- Front half of a toy robot's base. It encloses a bin for 24 foam balls of 25 mm and helps to carry the upper body; the robot weighs about 0.56 kg.
- Datum: table level, centre line; y runs rearward, z up. The rear half closes on the plane y -10.
- Wheels: 62 mm across, inner faces at x ±59.5, with bosses in to x ±56.6, on 3 mm axles at y -10, z 31. The axles' heads lie at x ±43.7, and the axles are laid in from behind.
- Torso: its 2 mm floor sits at z 85 to 87 out to x ±29, then slopes down 8 mm to x ±43. Its hole runs from y -21 to 27 and is 63 mm wide at its ends, 66 mm at y 0. Balls fall through it in a way 54 mm wide that starts at y -16.5. Their chute stands on the waist at z 89.6; its foot, 57.9 mm wide, reaches down into the waist's bore to z 86.
- Door below: 3 mm pins at y -46.2, z 49, out to x ±32.5. Pulled when open, it puts 60 N up on each pin and 57 N down on a stop 7.8 mm behind each.
- A window, z 27 to 81, is laid in from behind; the door reaches up beside its lower part to the pins, and the window's posts shut them in.
- Two pads are glued on in front, each with two 2.8 mm pegs at x ±45, z 22 and 50, that reach back to y -41.
- 100,000 a year, for indoor play.

The split runs through the axle line, so the axles can be laid into open half seats. That suits a two-plate mould: ABS, 2 mm walls, 0.6° of draft and inside corners rounded 1 mm.

Each axle turns in 3.3 mm seats, one in the wheel well's wall and one in a rib about 10 mm further in. The wells have a radius of 33 mm, which leaves 2 mm round the wheel.

The pockets for the door's pins open to the rear, so the door goes in first and the window's posts close them. Under each pocket a ledge about 3 mm thick takes the open door's 57 N. The bin's roof over the window is 2.8 mm, because the torso stands on it.

A groove round the waist grips the torso's floor between shoulder and flange. Four posts at x ±45, z 22 and 50 take thread-forming screws from the rear half.

The part in CadQuery (millimetres):

```python
"""Base front."""

import math
import cadquery as cq

RIGHT, LEFT = -1, 1  # the robot's own sides, along X
WALL, RIB, DRAFT, PLAY = 2, 1.6, 0.6, 0.3
LEAN = 3  # of an edge along which a mould's halves shut on each other
COVE = 1
PILOT_D = 2.1
BOSS_D = 5.2
SPIGOT = 1
PILOT_DEPTH = 10
WAIST_Z, HIP_Z, ARCH = 85, 77, (29, 43)
PEG_D = 2.6
PASSAGE, PASSAGE_R = (27, -16.5, 22.5), 4  # half width, front, rear
WAIST_BORE = 2.15
WAIST_TOP = 89.6
AXLE_Y, WHEEL_R, FLOOR_Z = -10, 31, 5.3
KEEL = [(25.5, FLOOR_Z), (42.5, HIP_Z - 0.7), (ARCH[0] - 0.2, WAIST_Z - 0.3)]  # the bin, seen from the front
NOSE_ROWS = [(0, -52.5, -52), (17, -54, -53), (34, -54.3, -53), (51, -51.6, -49.9), (69, -44.7, -41.3), (88, -33, -26.5)]  # z, y in the middle, y at the chamfer
CHIN = [(10, -5), (-41, -5), (-60, 28), (-60, 100), (10, 100)]
TRACK_X = 57
TRACK_PROFILE = [(10, 0), (-36, 0), (-48, 16), (-48.5, 46, 32), (-26, 70.5, 34), (10, 71.3)]
FENDER_R, FENDER_T, FENDER_EDGE, WELL_X = 36, 3, [(56, 18), (62, 30, 20), (64.7, 46, 30), (64.7, 75)], 56
BASE_SCREWS = [(side * 45, z) for side in (RIGHT, LEFT) for z in (22, 50)]
REBATE, FLOOR_REBATES = 1, [(17.5, -47, 1), (28.3, -37.5, 1), (56.1, -30.5, -1)]  # depth; x and y where each runs out, and the side of its opening
PAD_PEG_Y = -41
WINDOW = [(0, 25, 60), (18.2, 29.3, 6), (27.2, 81.3, 1.5)]
ROOF_T = 2.8  # the bin's roof over the window carries the torso
WINDOW_SCREW = (29.5, 60.5)
WINDOW_LUG_Y = -35
DOOR = [(16.5, 4), (25, 49)]
DOOR_HINGE = (-46.2, 49)
DOOR_GAP = 0.6
DOOR_BACK = -32.5
TRAP_HALF = 28.5  # the opening in the bin's floor, with upright sides and no jambs
LUG_D = 6
LUG_X = (22.2, 30.3)
DOOR_PIN_D = 3
DOOR_PIN_X = 32.5
CATCH_Z = (10.5, 18)
BUMP_Z = (13.2, 15.2)
JAMB = (19.3, -36.2)
LEDGE_T = 3
LEDGE_END = -36.2
AXLE_D = 3
AXLE_X = 43.7


def tan(degrees):
    return math.tan(math.radians(degrees))


def polar(radius, degrees):
    return (radius * math.cos(math.radians(degrees)), radius * math.sin(math.radians(degrees)))


def paired(half):
    """A symmetric outline from the corners of its +X half."""
    return [*half, *((-c[0], *c[1:]) for c in reversed(half) if c[0])]


def flipped(corners, side):
    return [(side * c[0], *c[1:]) for c in corners]


def oblong(u, v, wide, high):
    return [(u + i * wide / 2, v + j * high / 2) for i, j in ((-1, -1), (1, -1), (1, 1), (-1, 1))]


def corners_of(corners):
    """For each corner (u, v, radius): its place, the directions to both neighbours and its radius."""
    spots = [cq.Vector(c[0], c[1]) for c in corners]
    for k, c in enumerate(corners):
        yield spots[k], (spots[k - 1] - spots[k]).normalized(), (spots[(k + 1) % len(spots)] - spots[k]).normalized(), c[2] if len(c) > 2 else 0


def inset(corners, by):
    """The same outline, moved inward."""
    turn = math.copysign(1, sum(a[0] * b[1] - b[0] * a[1] for a, b in zip(corners, [*corners[1:], corners[0]])))
    moved = []
    for spot, back, on, radius in corners_of(corners):
        sine = on.cross(back).z * turn
        to = spot + (back + on) * (by / sine)
        moved.append((to.x, to.y, radius and max(radius - math.copysign(1, sine) * by, 0.2)))
    return moved


def outline(sketch, corners):
    """A closed wire on a workplane from corners (u, v) or (u, v, radius)."""
    last = None
    for spot, back, on, radius in corners_of(corners):
        half = back.getAngle(on) / 2
        leg = radius / math.tan(half)
        start, end = spot + back * leg, spot + on * leg
        if last is None:
            sketch = sketch.moveTo(start.x, start.y)
        elif (start - last).Length > 1e-6:
            sketch = sketch.lineTo(start.x, start.y)
        if radius:
            middle = spot + (back + on).normalized() * (radius / math.sin(half) - radius)
            sketch = sketch.threePointArc((middle.x, middle.y), (end.x, end.y))
        last = end
    return sketch.close()


def across(axis, at):
    """The workplane across an axis: (y, z) for X, (x, z) for Y, (x, y) for Z."""
    name, origin = {"X": ("YZ", (at, 0, 0)), "Y": ("XZ", (0, at, 0)), "Z": ("XY", (0, 0, at))}[axis]
    return cq.Workplane(name, origin=origin)


def prism(axis, corners, start, end, draft=0.0):
    """An outline extruded along an axis; with draft it narrows toward the end."""
    first = outline(across(axis, start), corners)
    if draft:
        last = outline(across(axis, end), inset(corners, abs(end - start) * tan(draft)))
        return cq.Workplane(obj=cq.Solid.makeLoft([first.val(), last.val()], True)).clean()
    return first.extrude(start - end if axis == "Y" else end - start)


def turned(axis, profile, centre=(0, 0), seam=45):
    """A profile (radius, place along the axis, corner radius) revolved about a line through centre."""
    plane = across(axis, 0).plane
    way = {"X": cq.Vector(1, 0, 0), "Y": cq.Vector(0, 1, 0), "Z": cq.Vector(0, 0, 1)}[axis]
    out = plane.toWorldCoords(polar(1, seam))
    sketch = cq.Workplane(cq.Plane(plane.toWorldCoords(centre), out, out.cross(way)))
    return outline(sketch, profile).revolve(360, (0, 0, 0), (0, 1, 0))


def peg(axis, centre, d, start, end, draft=0.0, lead=0.0):
    """A round peg or hole, d across at its start; it narrows by draft and ends in a lead-in chamfer."""
    tip = d / 2 - abs(end - start) * tan(draft)
    nose = [(tip, end - math.copysign(lead, end - start)), (tip - lead, end)] if lead else [(tip, end)]
    return turned(axis, [(0, start), (d / 2, start), *nose, (0, end)], centre)


def together(*parts):
    """Several features on one stack."""
    return cq.Workplane().newObject([part.val() for part in parts])


def coved(room, radius=COVE):
    """A shell's room with its edges rounded, but for those in the split, where it lies open."""
    return room.edges().filter(lambda edge: abs(edge.Center().y - AXLE_Y) > 0.01).fillet(radius)


def boss(at, split, length=80):
    return peg("Y", at, BOSS_D, split, split - length, -0.5)


def spigot(at, split):
    return peg("Y", at, BOSS_D, split, split + SPIGOT, lead=0.3)


def pilot(at, face, depth=PILOT_DEPTH):
    mouth = PILOT_D / 2 + 0.3
    return turned("Y", [(r, face - along) for r, along in ((0, -0.5), (mouth, -0.5), (mouth, 0), (PILOT_D / 2 + 0.04, 0.4), (PILOT_D / 2 + 0.04 - depth * tan(DRAFT), depth), (0, depth))], at)


def passage(grow, split):
    """The plan of the balls' way, or of what lies round it; its sides are drafted away from the split of a shell."""
    half, front, rear = PASSAGE
    crest = (half + grow + (rear + grow - split) * tan(DRAFT), split)
    return paired([(half + grow, front - grow, PASSAGE_R + grow), crest, (half + grow, rear + grow, PASSAGE_R + grow)])


def along_line(line, z):
    """The x of a slanted line at that height."""
    (x0, z0), (x1, z1) = line[0][:2], line[1][:2]
    return x0 + (x1 - x0) * (z - z0) / (z1 - z0)


def height_on(line, x):
    """The height of a slanted line at that place."""
    return along_line([(corner[1], corner[0]) for corner in line], x)


def nose(wall=0):
    sections = []
    for k, (z, middle, edge) in enumerate(NOSE_ROWS):
        before, after = NOSE_ROWS[max(k - 1, 0)], NOSE_ROWS[min(k + 1, len(NOSE_ROWS) - 1)]
        back = wall * math.hypot(1, (after[2] - before[2]) / (after[0] - before[0]))
        x = along_line(KEEL, z) - 4.5 - 0.4 * wall
        corners = paired([(x, edge + back), (x + 9, edge + back + 9), (x + 9, 0)])
        section = across("Z", z).polyline(corners).bezier([(0, 2 * middle - edge + back), corners[0]], includeCurrent=True).close()
        sections.append(section.val())
    return cq.Workplane(obj=cq.Solid.makeLoft(sections))


def belly(wall=0):
    """The front half of the ball bin as a solid, or what lies a wall inside it."""
    keel = prism("Y", inset(paired(KEEL), wall), AXLE_Y, AXLE_Y - 90, DRAFT)
    return keel.intersect(prism("X", inset(CHIN, wall), -60, 60)).intersect(nose(wall))


def track(way, wall=0):
    """The front half of a mock track housing, or what lies a wall inside it; its inner side stands upright beside the trap."""
    foot = TRAP_HALF if wall else KEEL[0][0] - 1.5
    knee = height_on(KEEL, foot + WALL)
    corners = [(foot, FLOOR_Z), (TRACK_X - 0.35 * wall, FLOOR_Z), (TRACK_X - 0.35 * wall, 75), (along_line(KEEL, 75) - WALL, 75), (foot, knee)]
    return prism("Y", flipped(inset(corners, wall), way), AXLE_Y, AXLE_Y - 70, DRAFT).intersect(prism("X", inset(TRACK_PROFILE, wall), -60, 60))


def trap():
    """The opening in the bin's floor, and the room over it."""
    return prism("Y", oblong(0, 0, 2 * TRAP_HALF, 60), AXLE_Y, -60, DRAFT).intersect(prism("X", inset(TRACK_PROFILE, WALL), -60, 60))


def arch(way, wall, start):
    """A fender as a solid, or the wheel well under it."""
    return peg("X", (AXLE_Y, WHEEL_R), 2 * (FENDER_R - wall), way * start, way * 120)


def wheel_well(way):
    plan = [(WELL_X, AXLE_Y), (WELL_X + 60 * tan(DRAFT), AXLE_Y - 60), (120, AXLE_Y - 60), (120, AXLE_Y)]
    return coved(arch(way, FENDER_T, 50).intersect(prism("Z", flipped(plan, way), -30, 80)))


def fender(way):
    edge = [*FENDER_EDGE, (50, 75), (50, FENDER_EDGE[0][1])]
    return arch(way, 0, WELL_X - 0.5).intersect(prism("Y", flipped(edge, way), AXLE_Y, AXLE_Y - 60, DRAFT))


def rebates(x, far, level, inward=1):
    """A shallow rebate below a level along both edges of an opening, which lies inward (1) or outward (-1) of them.
    It runs out at x, far, so that the mould's halves shut on a lean"""
    wider, over = inward * abs(far - AXLE_Y) * tan(LEAN), x - inward * 3
    depth = prism("Y", oblong(0, level - 5, 200, 10), AXLE_Y, far, DRAFT)
    return [prism("Z", flipped([(x + wider, AXLE_Y), (x, far), (over, far), (over, AXLE_Y)], way), level - 10, level + 10).intersect(depth) for way in (RIGHT, LEFT)]


def base_rebates():
    """Under the door's jambs, the trap and the wheel wells."""
    return [cut for x, far, inward in FLOOR_REBATES for cut in rebates(x, far, FLOOR_Z + REBATE, inward)]


def base_notches():
    """What lies open to the base's split: wheel wells, axle seats and the waist's bore."""
    return [
        *base_rebates(),
        *(wheel_well(way) for way in (RIGHT, LEFT)),
        *(peg("X", (AXLE_Y, WHEEL_R), AXLE_D + PLAY, way * 42, way * 58) for way in (RIGHT, LEFT)),
        prism("Z", passage(WAIST_BORE, AXLE_Y), WAIST_Z - 6, WAIST_TOP + 30),
    ]


def track_room(way):
    """The hollow of a track housing, round its two screw posts and the rib between them that carries the axle."""
    posts = [boss(at, AXLE_Y) for at in BASE_SCREWS if at[0] * way > 0]
    rib = prism("Y", oblong(way * (AXLE_X + 1.1), (BASE_SCREWS[0][1] + BASE_SCREWS[1][1]) / 2, 1.4, BASE_SCREWS[1][1] - BASE_SCREWS[0][1]), AXLE_Y, AXLE_Y - 70, -DRAFT)
    return coved(track(way, WALL).cut(together(rib, *posts)))


def base_half(ribs):
    """The base's bin, track housings with fenders and axle ribs, and the waist that the torso grips."""
    groove = WAIST_Z + WALL + 0.35
    flange = prism("Y", oblong(0, (groove + WAIST_TOP) / 2, 80, WAIST_TOP - groove), AXLE_Y, AXLE_Y - 40, 0.52)
    half_space = cq.Workplane().box(400, 200, 350, centered=False).translate((-200, AXLE_Y - 200, -50))
    neck = (
        prism("Z", passage(WAIST_BORE + WALL, AXLE_Y), WAIST_Z - 3, WAIST_TOP - 1)
        .union(prism("Z", passage(WAIST_BORE + WALL + 2.5, AXLE_Y), groove, WAIST_TOP).intersect(flange))
        .intersect(half_space)
    )
    hollow = (
        coved(belly(WALL))
        .union(together(trap(), *(track_room(way) for way in (RIGHT, LEFT))))
        .cut(together(*ribs))
    )
    return (
        belly()
        .union(together(*(track(way) for way in (RIGHT, LEFT))))
        .union(together(neck, *(fender(way) for way in (RIGHT, LEFT))))
        .cut(hollow)
        .cut(together(*base_notches()))
    )


def door_edge(grow, low, high):
    """The door's half outline between two heights."""
    return [(along_line(DOOR, z) + grow, z) for z in (low, high)]


def belly_openings():
    """The openings for window, door and the door's lugs."""
    z = DOOR_HINGE[1]
    return [
        prism("Y", inset(paired(WINDOW), -PLAY), -60, -28),
        prism("Y", paired(door_edge(DOOR_GAP + (AXLE_Y - DOOR_BACK) * tan(DRAFT), 2, z)), AXLE_Y, -60, DRAFT),
        prism("Y", oblong(0, z + 0.1, 2 * (LUG_X[1] + PLAY) + 0.2, LUG_D + 1.2), LEDGE_END + 0.2, -60, DRAFT),
    ]


def catch_way():
    """The upright faces that the catches' bumps slide along"""
    return prism("Y", oblong(0, sum(BUMP_Z) / 2 - 0.5, 2 * JAMB[0], 7), JAMB[1] + 0.1, -60, DRAFT)


def pad_holes():
    return [peg("Y", at, PEG_D + 0.3, -52, PAD_PEG_Y + 0.5, DRAFT) for at in BASE_SCREWS]


y, z = DOOR_HINGE
roof = prism("Y", paired([*inset(paired(KEEL), ROOF_T)[2:0:-1], (KEEL[1][0] - 1, KEEL[1][1] - ROOF_T), (KEEL[1][0], WAIST_Z)]), AXLE_Y, -60, -DRAFT)
ribs, pocket = [roof], DOOR_PIN_D / 2 + 0.2
for way in (RIGHT, LEFT):  # hinge block, ledge, window boss and the jamb that the door's catch grips
    jamb = [*door_edge(0, FLOOR_Z, CATCH_Z[1] + 1), (JAMB[0] + 2.2, CATCH_Z[1] + 1), (JAMB[0] + RIB, FLOOR_Z)]
    ribs += [
        prism("Y", oblong(way * (LUG_X[1] + 3), z, 6, 2 * pocket + 4.6), y + pocket, -60, -1),
        prism("Y", oblong(way * LUG_X[1], z - LUG_D / 2 - LEDGE_T / 2 - 0.2, 14, LEDGE_T + 0.4), LEDGE_END, -60, -DRAFT),
        boss((way * WINDOW_SCREW[0], WINDOW_SCREW[1]), WINDOW_LUG_Y),
        prism("Y", flipped(jamb, way), JAMB[1], -60, -1),
    ]
teeth = (
    together(*(prism("Y", oblong(way * along_line(KEEL, high), high, 4, 2), -60, -30) for way in (RIGHT, LEFT) for high in range(23, 48, 6)))
    .intersect(prism("X", inset(TRACK_PROFILE, -0.8), -60, 60))
    .cut(prism("X", inset(TRACK_PROFILE, 0.8), -60, 60))
    .cut(belly(1))
)
pin_pockets = prism("Z", paired([(DOOR_PIN_X - 0.3, y - pocket), (DOOR_PIN_X + PLAY, y - pocket + 0.6), (DOOR_PIN_X + PLAY, y + pocket + 0.1)]), z - pocket, z + pocket)
holes = [
    *pad_holes(),
    *(pilot(at, AXLE_Y + SPIGOT) for at in BASE_SCREWS),
    *(pilot((way * WINDOW_SCREW[0], WINDOW_SCREW[1]), WINDOW_LUG_Y, 7.6) for way in (RIGHT, LEFT)),
]

result = (
    base_half(ribs)
    .union(teeth)
    .cut(together(*belly_openings(), catch_way()))
    .cut(pin_pockets)
    .union(together(*(spigot(at, AXLE_Y) for at in BASE_SCREWS)))
    .cut(together(*holes))
)
```
